- Keeps eight motor coils off the iron over the front half of a stator stack, and keeps their ends in shape while they are wound.
- Datum: the stack's front face. The stack is 31.5 mm long, and a second insulator comes 15.5 mm in from the other end.
- Slots: between poles 3.8 mm wide at 45°, from 14.6 to 19 mm from the axis, with a mouth of 1.4 mm.
- Coil: 30 turns of wire 0.45 mm thick, in five layers of six. The winding needle passes through the slot's mouth.
- A rotor turns inside the 26 mm stator bore.
- The end cap leaves an octagonal pocket, 19.5 mm from the axis and 4.8 deep.
- The winding may reach 130 °C.
- 6,000 a year.

Six wires side by side need 2.70 mm, and the slot is 4.4 mm deep, so the plastic gets what is left. The liners' walls are 0.6 to 0.75 mm thick and give a window of 2.72 mm. Thinner walls would be risky to fill, since each liner runs 15.5 mm into the stack.

Each slot's far corner is filled up to a flat, and the plastic there is up to 1.95 mm thick, or 0.9 mm at the gate's corner. It cools last and may sink a little, which does no harm inside the slot. The flat also leaves the fifth layer's outermost wire 0.09 mm short of room, so the part misses the five layers of six by one turn. The winding must change: five turns in the fifth layer, and the last one on top, in a sixth. Six layers are 2.70 mm thick and still leave 1.8 mm between neighbouring coils, more than the slot's mouth gives the needle.

One long core blade would need draft all the way and steal that window at its end. Two blades, one from each mould half, meet 8 mm down instead, and the window is narrowest there.

Outside the stack, a 0.8 mm end plate lies on the iron. An outer wall and eight inner tabs, 4.3 mm high, hold the coil ends and leave 0.5 mm to the pocket's floor. The plate's bore of 27.4 mm stays clear of the rotor.

It is moulded in heat-stabilised nylon. One corner is cut back to 19.5 mm from the axis to carry the gate, so its stub stays inside the pocket.

The model, in CadQuery:

```python
"""Front insulator. Its x points at the corner that carries the gate."""

import math
import cadquery as cq

FRAME = 42.3  # over the stack; here it only makes the cutting shapes large enough
DRAFT = 1
SHUT_OFF = 3  # on the edges of notches and slits, where the halves of a die or mould slide shut on each other
STATOR_BORE = 26
POLES = 8
POLE_PITCH = 360 / POLES
POLE_WIDTH = 3.8
SHOE_BACK = 14.6  # from the axis
SLOT_BOTTOM = 19  # from the axis
SLOT_MOUTH = 1.4
PLASTIC_DRAFT = 0.5
LINER = 0.84  # from the iron to the wire, at the liner's waist
LINER_WALL = 0.7  # likewise at its root; the plastic is 0.6 to 0.75 thick, the least that fills safely, but up to 1.95 in the slot's far corner
LINER_PLAY = 0.03
LINER_FILLET = 0.3
LINER_LENGTH = 15.5
LINER_WAIST = 8  # from its root: here the blades of both mould halves meet end to end
LINER_MOUTH = SLOT_MOUTH + 0.1  # at the waist
END_PLATE = 0.8
INSULATOR_OUTSIDE = 19.15  # octagon, from the axis
INSULATOR_BORE = 27.4
FRONT_WALL = 4.3
CORNER_WALL = 18.65  # from the axis: the wall's inside at the gate's corner, and sets the flat in each slot's far corner
GATE_FLAT = 19.5  # from the axis: one corner of the front insulator is cut back, so that the gate's vestige clears the cap
TAB_WIDTH = 9.2
TAB_TOP_WIDTH = 7
TAB_T = 0.9


def lean(depth, angle):
    return depth * math.tan(math.radians(angle))


def polar(radius, angle):
    return radius * math.cos(math.radians(angle)), radius * math.sin(math.radians(angle))


def turned(points, angle):
    return [polar(math.hypot(x, y), math.degrees(math.atan2(y, x)) + angle) for x, y in points]


def outline(points, z=0.0):
    return cq.Wire.makePolygon([cq.Vector(x, y, z) for x, y in points], close=True)


def loft(*sections):
    return cq.Workplane(obj=cq.Solid.makeLoft(list(sections), True))


def around(tool, start=0.0):
    """One copy of the tool per pole, the first at the angle start."""
    solid = tool.val()
    return cq.Workplane("XY").polarArray(0, start, 360, POLES).eachpoint(lambda loc: solid.moved(loc))


def flat(corner, cut):
    """The ends of the flat that replaces an octagon's corner on +x."""
    half_width = (corner - cut) / math.tan(math.radians(POLE_PITCH / 2))
    return [(cut, -half_width), (cut, half_width)]


def octagon(z, apothem, corner_radius, cut=None):
    """The corner on +x is cut off at the distance cut from the axis."""
    corner = apothem / math.cos(math.radians(POLE_PITCH / 2))
    points = [polar(corner, i * POLE_PITCH) for i in range(POLES)]
    if cut is not None:
        points = flat(corner, cut) + points[1:]
    wire = outline(points, z)
    return wire.fillet2D(corner_radius, wire.Vertices())


def rectangle(z, x0, x1, y0, y1):
    return outline([(x0, y0), (x1, y0), (x1, y1), (x0, y1)], z)


def slot_points(inset, mouth=SLOT_MOUTH, throat=0.0):
    """A winding slot that lies along +x between two poles, with its mouth running in to throat."""
    half = math.radians(POLE_PITCH / 2)
    back, side, bottom = SHOE_BACK + inset, POLE_WIDTH / 2 + inset, SLOT_BOTTOM - inset
    lip = (back - mouth / 2 * math.sin(half)) / math.cos(half)
    flank = [(lip, -mouth / 2), *turned([(back, side), (bottom, side)], -POLE_PITCH / 2)]
    if throat:
        flank = [(throat, -mouth / 2), *flank]
    return [*flank, (bottom / math.cos(half), 0), *[(x, -y) for x, y in reversed(flank)]]


def slot_window(z, inset, flare=0.0):
    """The room for two coil sides inside a slot's liner; flare opens its mouth on all sides."""
    mouth = LINER_MOUTH + 2 * flare
    points = slot_points(inset, mouth, STATOR_BORE / 2 - flare)
    far = len(points) // 2
    points = points[:far] + flat(points[far][0], CORNER_WALL + LINER_WALL - inset) + points[far + 1:]
    wire = outline(points, z)
    return wire.fillet2D(LINER_FILLET, [v for v in wire.Vertices() if abs(v.Y) > mouth or v.X > SLOT_BOTTOM - LINER])


def slot_windows():
    """What the mould's blades form: each window is narrowest at the liner's waist, and opens toward its root and its tip."""
    flare, ease = lean(END_PLATE + LINER_WAIST, SHUT_OFF), lean(LINER_LENGTH - LINER_WAIST, PLASTIC_DRAFT)
    blade = loft(
        slot_window(END_PLATE, LINER_WALL, flare),
        slot_window(-LINER_WAIST, LINER),
        slot_window(-LINER_LENGTH, LINER - ease, ease),
    )
    return around(blade)


def insulator(wall_height, tab_height):
    """Liners for half the slots' length, an end plate on each pole, and tabs and a wall that keep the coil ends in; the wall cuts across the gate's corner."""
    thin, slant = lean(LINER_LENGTH, PLASTIC_DRAFT), lean(tab_height - END_PLATE, PLASTIC_DRAFT)
    face, less = SHOE_BACK + LINER_WALL, lean(wall_height - END_PLATE, PLASTIC_DRAFT)
    liner = loft(
        outline(slot_points(LINER_PLAY)),
        outline(slot_points(LINER_PLAY + thin), -LINER_LENGTH),
    )
    tab = loft(
        rectangle(END_PLATE, face - TAB_T, face, -TAB_WIDTH / 2, TAB_WIDTH / 2),
        rectangle(tab_height, face - TAB_T + slant, face - slant, -TAB_TOP_WIDTH / 2, TAB_TOP_WIDTH / 2),
    )
    wall = loft(
        octagon(END_PLATE, INSULATOR_OUTSIDE, 1, GATE_FLAT),
        octagon(wall_height, INSULATOR_OUTSIDE - less, 1, GATE_FLAT - less),
    )
    inside = SLOT_BOTTOM - LINER_WALL
    room = loft(
        octagon(END_PLATE, inside, LINER_FILLET, CORNER_WALL),
        octagon(wall_height, inside + less, LINER_FILLET, CORNER_WALL + less),
    )
    plate = (
        cq.Workplane("XY", origin=(0, 0, END_PLATE))
        .add(octagon(END_PLATE, INSULATOR_OUTSIDE, 1))
        .toPending()
        .extrude(-END_PLATE, taper=DRAFT)
    )
    bore = cq.Workplane(obj=cq.Solid.makeCone(INSULATOR_BORE / 2 + 0.02, INSULATOR_BORE / 2, END_PLATE))
    return (
        wall.cut(room)
        .union(plate)
        .cut(bore)
        .union(around(liner))
        .cut(slot_windows())
        .union(around(tab, POLE_PITCH / 2))
    )


slope = lean(END_PLATE + LINER_LENGTH, PLASTIC_DRAFT)
# the gate's flat runs on over the end plate and down the liner
gate_flat = loft(
    rectangle(END_PLATE, GATE_FLAT, FRAME, -FRAME, FRAME),
    rectangle(-LINER_LENGTH, GATE_FLAT - slope, FRAME, -FRAME, FRAME),
)

result = insulator(FRONT_WALL, FRONT_WALL).cut(gate_flat)
```
